- Stops two guide pins from being dragged out of a fibre ferrule when a plug is withdrawn.
- Positions from the centre of the ferrule's back face, which is 7 x 3.
- Pins: 0.7 across, at ±2.3 along the long side. Behind the ferrule each has a neck 0.4 across and 0.22 long, then a head of 0.7.
- A ribbon 3.1 x 0.3, already fixed in the ferrule, leaves through the centre.
- Housing: a shoulder behind the ferrule takes the plug's push of 12 N through this part. The seat is 7.2 wide.
- It may be glued to the ferrule.
- 200,000 a year.

With necks only 0.22 mm long, the part has to be a thin plate: 0.2 mm stainless 304, blanked in one stroke and tumbled.

Slots 0.5 mm wide run in from both ends. The necks slide in sideways, and the 0.7 mm heads cannot pull through. Once the pins stand in the ferrule 4.6 mm apart they cannot move outward again, so the plate is captive on them, and glue holds it to the ferrule.

The ribbon is already in place, so a hole would not do. A slot 3.4 mm wide, open on one long side, lets the plate drop over it, and a web 1.2 mm high joins the two halves. The outline matches the ferrule's 7 x 3 mm, which leaves 0.1 mm at each side of the seat and spreads the 12 N. Corners have a radius of 0.15 mm.

CAD program (FreeCAD, mm):

```python
"""Pin keeper."""

import FreeCAD as App
import Part
from FreeCAD import Vector

FLANGE_W = 7
FLANGE_H = 3
PIN_PITCH = 4.6
NECK_D = 0.4
RIBBON_T = 0.3
KEEPER_T, KEEPER_R, RIBBON_SLOT = 0.2, 0.15, 3.4
PLAY = 0.1


def keeper_outline():
    """A plate with a slot for the ribbon; the pins' necks enter from its two ends, so it is captive once they stand in the ferrule."""
    w, h, pin, neck = FLANGE_W / 2, FLANGE_H / 2, PIN_PITCH / 2, NECK_D / 2 + PLAY / 2
    half = [(w, -h), (w, -neck), (pin - neck, -neck), (pin - neck, neck), (w, neck), (w, h), (RIBBON_SLOT / 2, h), (RIBBON_SLOT / 2, -RIBBON_T)]
    return half + [(-x, y) for x, y in half[::-1]]


points = [Vector(x, y, 0) for x, y in keeper_outline()]
outline = Part.makePolygon(points + points[:1])
keeper = Part.Face(outline).extrude(Vector(0, 0, KEEPER_T))
upright = [e for e in keeper.Edges if abs(e.Vertexes[0].Z - e.Vertexes[-1].Z) > KEEPER_T / 2]
keeper = keeper.makeFillet(KEEPER_R, upright)

result = keeper
Part.show(result)
```
